Wanted: a two-piece clasp, closing on the plane z = 0, that ties two SC plugs to one cable. Design its pieces with as few tools as you can; it is closed by hand, without screws. 200,000 clasps a year, 400,000 pieces.

x = 0 at the clasp's front, X toward the plugs:
- Plug necks at y = ±6.35: 3.2 diameter to x = -1.35, then 4.2 flanges to x = -2.45.
- Crimp post, centred: flange 8.8 wide, 4.2 high, x = -13.35 to -14.15; behind it an oval stem, 8.4 x 3.8 at the flange and narrowing to 7.6 x 3.8, leaves at x = -15.5.
- A sliding grip covers the front down to x = -9.45; inside 20.0 x 5.9. Its two lugs, top and bottom centre, are 3.0 wide and reach z = ±2.4. Their front faces move between x = -7.75 and -5.75, where the clasp must stop them.
- A rubber hood covers the last 5 mm; inside 18.2 x 5.7, rear corners R3.3.

Cable pull 44 N. Fibres inside need a clear way at 30 mm radius. Flame-retardant.

One tool is enough if a piece, turned half round about X, fits its own copy. So each has a peg on one side and its hole on the other, and likewise a hook and a ledge.

The hook stands on the floor, clear of the side wall: 0.6 mm thick, 3.85 long, bending 0.45 to pass the ledge. That is 1.5 x 0.6 x 0.45 / 3.85² = 2.7% strain, acceptable for a snap closed once. The grip and the hood then help to hold the pair shut.

Cradles in 1.3 mm end walls take the necks and the post, and their flanges bear there. Outside, a recess 0.55 mm deep lets a lug slide, and its front end is the stop. A pad inside backs up the 0.7 mm floor at that place.

It is moulded in PA6 V0, parted on z = 0. Openings in the floor let the cavity form the hook's barb and the ledge. Two small slides form the side slits.

The model, in OpenSCAD:

```openscad
// Y half.

$fn = 96;

eps = 0.01;
snug = 0.05;  // play a side: trapped pieces; also small steps and chamfers
running = 0.1;  // play a side: sliding pieces
edge_r = 0.5;  // rounded edges
lead = 0.3;  // chamfers and lead-ins
neck_l = 1.4;
flange = 4.2;
post_flange_l = 0.8;
post_d = 3.8;
flare_spread = 4.6;
end_wall = neck_l - 2 * snug;
post_inset = end_wall + snug;
rib_t = 0.8;
rib_bore = 3.2;
room_h = flange + 2 * snug;
hood_r = 4.0;
hood_wall = 0.7;
sc_pitch = 12.7;
inner_l = 16.5;
rear_neck_d = 3.2;
stroke = 2.0;
grip_l = 24.0;
// the grip's lugs keep it on the Y halves; lug_x, like y_x below, is from the plugs' noses, with the grip forward
lug_x = -22.3;
lug_w = 3.0;
lug_catch = 0.45;
y_w = 19.6;
tongue_l = 10.5;
y_l = 15.5;
y_h = 5.7;
y_wall = 0.8;
y_slit_l = 2.0;
y_slit_h = 0.6;
y_slit_z = 1.35;
y_slit_depth = 0.4;
hook_x = -5.5;
hook_w = 3.0;
hook_t = 0.6;
hook_l = 1.7;
hook_barb = 0.5;
hook_head = 1.1;
hook_gap = 0.9;
peg_x = -2.2;
peg_y = 2.2;
peg_d = 1.2;
peg_l = 1.6;
peg_boss_d = 2.6;
y_x = -inner_l - snug;
y_floor = (y_h - room_h) / 2;
hook_y = y_w / 2 - y_wall - hook_gap;

// Extrudes a profile drawn in y and z along +x.
module along_x(length) {
    rotate([90, 0, 90]) linear_extrude(length) children();
}

// What a half takes out for a crimp post: the flange's slot, the cradle and the way for the fibres.
module post_seat(rear, spread = 0) {
    cradle_d = post_d + 2 * snug;
    translate([rear + post_inset + post_flange_l / 2, 0, 0])
        cube([post_flange_l + 2 * snug, room_h + spread, room_h], center = true);
    translate([rear - eps, 0, 0])
        along_x(post_inset + eps)
            scale([(cradle_d + spread) / cradle_d, 1]) circle(d = cradle_d);
    translate([rear + post_inset, 0, 0])
        along_x(post_flange_l + snug + rib_t + running)
            scale([(rib_bore + spread) / rib_bore, 1]) circle(d = rib_bore);
}

// Seats in a front wall for the necks of two plugs.
module cradles(pitch, d) {
    for (side = [-1, 1])
        translate([-neck_l, side * pitch / 2, 0])
            along_x(neck_l + eps) circle(r = d / 2 + snug);
}

// Openings in a Y half's floor: down to the back of its own hook's barb, and down to the ledge for the other half's.
module hook_windows() {
    own_w = hook_w + 2 * edge_r;
    other_w = hook_w + 2 * running;
    translate([hook_x - own_w / 2, hook_y, -hook_l])
        cube([own_w, hook_gap, hook_l + y_h / 2 + eps]);
    translate([hook_x - other_w / 2, y_wall - y_w / 2, hook_l - snug])
        cube([other_w, 2 * hook_gap + hook_t, y_h / 2]);
}

// The recess in which one of the grip's lugs slides by the stroke; with wall, the pad behind it.
module lug_recess(top, wall = 0) {
    length = grip_l + lug_x + stroke + 2 * wall;
    width = lug_w + 2 * (lead + wall);
    depth = lug_catch + running;
    translate([lug_x - y_x + wall - length, -width / 2, top - depth])
        cube([length, width, depth + eps]);
}

// The rear of the Y halves, which the boot's hood covers.
module spigot(height, inset = 0) {
    length = y_l - tongue_l + eps;
    width = y_w - 2 * (hood_wall + inset);
    r = hood_r - hood_wall - inset;
    translate([inset - y_l, 0, 0])
        linear_extrude(height)
            hull() {
                for (side = [-1, 1])
                    translate([r, side * (width / 2 - r)]) circle(r);
                translate([r, -width / 2]) square([length - r, width]);
            }
}

module y_room() {
    boss_l = post_inset + post_flange_l + snug + rib_t;
    boss_h = room_h + 4 * eps;
    difference() {
        translate([0, 0, -eps]) {
            translate([y_wall - tongue_l, y_wall - y_w / 2, 0])
                cube([tongue_l - y_wall - end_wall, y_w - 2 * y_wall, room_h / 2 + eps]);
            spigot(room_h / 2 + eps, y_wall);
        }
        // post boss
        translate([-y_l, 0, 0])
            cube([2 * boss_l, room_h + flare_spread + 2 * rib_t, boss_h], center = true);
        // peg bosses
        for (side = [-1, 1])
            translate([peg_x, side * peg_y, 0])
                cylinder(d = peg_boss_d, h = boss_h, center = true);
        // ledge for the other half's hook
        translate([hook_x, -hook_y - snug - hook_gap / 2, 0])
            cube([hook_w, hook_gap, boss_h], center = true);
        lug_recess(room_h / 2, y_floor);
    }
    // peg hole
    translate([peg_x, -peg_y, 0])
        cylinder(r = peg_d / 2 + snug, h = 2 * (peg_l + lead), center = true);
    cradles(sc_pitch, rear_neck_d);
    post_seat(-y_l, flare_spread);
}

module y_slits() {
    for (side = [-1, 1])
        translate([
            -tongue_l + (y_slit_l - eps) / 2,
            side * (y_w - y_slit_depth + eps) / 2,
            y_slit_z
        ])
            cube([y_slit_l + eps, y_slit_depth + eps, y_slit_h], center = true);
}

module peg() {
    translate([peg_x, peg_y, -peg_l]) cylinder(d = peg_d, h = peg_l + eps);
}

// the hook stands on the floor, and leaves the side wall whole
module hook() {
    back = hook_y - hook_t;
    tip = -hook_l - hook_head;
    top = room_h / 2 + eps;
    translate([hook_x - hook_w / 2, 0, 0])
        along_x(hook_w)
            polygon([
                [hook_y, top], [back, top], [back, tip], [hook_y - running, tip],
                [hook_y + hook_barb, -hook_l - running], [hook_y + hook_barb, -hook_l], [hook_y, -hook_l],
            ]);
}

module half() {
    difference() {
        union() {
            difference() {
                union() {
                    translate([-tongue_l, -y_w / 2, 0]) cube([tongue_l, y_w, y_h / 2]);
                    spigot(y_h / 2);
                }
                y_room();
                hook_windows();
            }
            peg();
            hook();
        }
        lug_recess(y_h / 2);
        y_slits();
    }
}

half();
```
